The wound core of a small outrunner motor is built up from a stack of identical sheets. Design the sheet.

- Centre: it is bonded on an 8.6 mm aluminium tube, and the stack must line up with a lead outlet in the tube's base.
- Outside: six magnets turn round it on a 20.8 mm inner diameter, with about 0.83 T in the gap. Running clearance must be at least 0.3 mm.
- Nine coils, each of 13 turns of two 0.28 mm enamelled strands, wound on the finished stack through the openings between teeth.
- The field alternates at 2,750 Hz at full speed. Core and copper together may lose about 40 W.
- Torque on the whole stack is 0.1 N·m.
- 1,620,000 sheets a year.

At 2,750 Hz eddy currents decide the thickness. I use 0.2 mm electrical steel: their loss goes with thickness squared, so 0.35 mm sheet would have three times as much. At this quantity a progressive die stamps it, and a varnish insulates the sheets and bonds the stack when baked.

The outside is 20 mm, for a 0.4 mm gap. Each of nine teeth is 2.8 mm wide. Its shoe gathers about 5.4 mm of the gap's field, so the tooth carries roughly 5.4 × 0.83 / 2.8 = 1.6 T. The slots open 1.6 mm, which passes the strands easily and is eight times the sheet's thickness, safe for the punch. Two coil sides put 3.2 mm² of copper in about 7.3 mm² of slot.

The bore is 8.66 mm, leaving 0.03 mm for the bond. A round notch 0.6 mm deep lines up the sheets. It lies under a tooth, where the yoke has metal to spare.

CAD program (CadQuery, mm):

```python
"""Lamination."""

from math import cos, radians, sin
import cadquery as cq

STATOR_D, YOKE_D, TEETH, TOOTH_W = 20, 11.4, 9, 2.8
SHOE_AT, SLOT_MOUTH, SLOT_R = 8.7, 1.6, 0.3
LAMINATION_T = 0.2
STATOR_BORE, KEY_D = 8.66, 1.2  # the notch lines the sheets up on the stacking mandrel, and the stator with the lead slot


def polar(r, angle):
    return cq.Vector(r * cos(radians(angle)), r * sin(radians(angle)), 0)


def slot_corners():
    """The winding slot between the first two teeth, from its mouth round to its mouth: (x, y, corner radius)."""
    half, way = 180 / TEETH, polar(1, 180 / TEETH)
    mouth = lambda r: way * r + polar(SLOT_MOUTH / 2, half - 90)
    under_shoe = (SHOE_AT - SLOT_MOUTH / 2 * way.y) / way.x
    root = (YOKE_D / 2 - TOOTH_W / 2 * way.y) / way.x
    side = [
        (mouth(STATOR_D / 2 + 0.6), 0),
        (mouth(under_shoe), SLOT_R),
        (cq.Vector(SHOE_AT, TOOTH_W / 2, 0), SLOT_R / 2),
        (cq.Vector(root, TOOTH_W / 2, 0), SLOT_R),
    ]
    return [(p.x, p.y, r) for p, r in side + [(way * (2 * p.dot(way)) - p, r) for p, r in side[::-1]]]


slot = cq.Workplane("XY").polyline([corner[:2] for corner in slot_corners()]).close().extrude(LAMINATION_T)
for x, y, r in slot_corners()[1:-1]:
    slot = slot.edges("|Z").edges(cq.selectors.NearestToPointSelector((x, y, LAMINATION_T / 2))).fillet(r)

lamination = (
    cq.Workplane("XY")
    .circle(STATOR_D / 2)
    .circle(STATOR_BORE / 2)
    .extrude(LAMINATION_T)
    .cut(cq.Workplane("XY").center(STATOR_BORE / 2, 0).circle(KEY_D / 2).extrude(LAMINATION_T))
)
for i in range(TEETH):
    lamination = lamination.cut(slot.rotate((0, 0, 0), (0, 0, 1), i * 360 / TEETH))

result = lamination
```
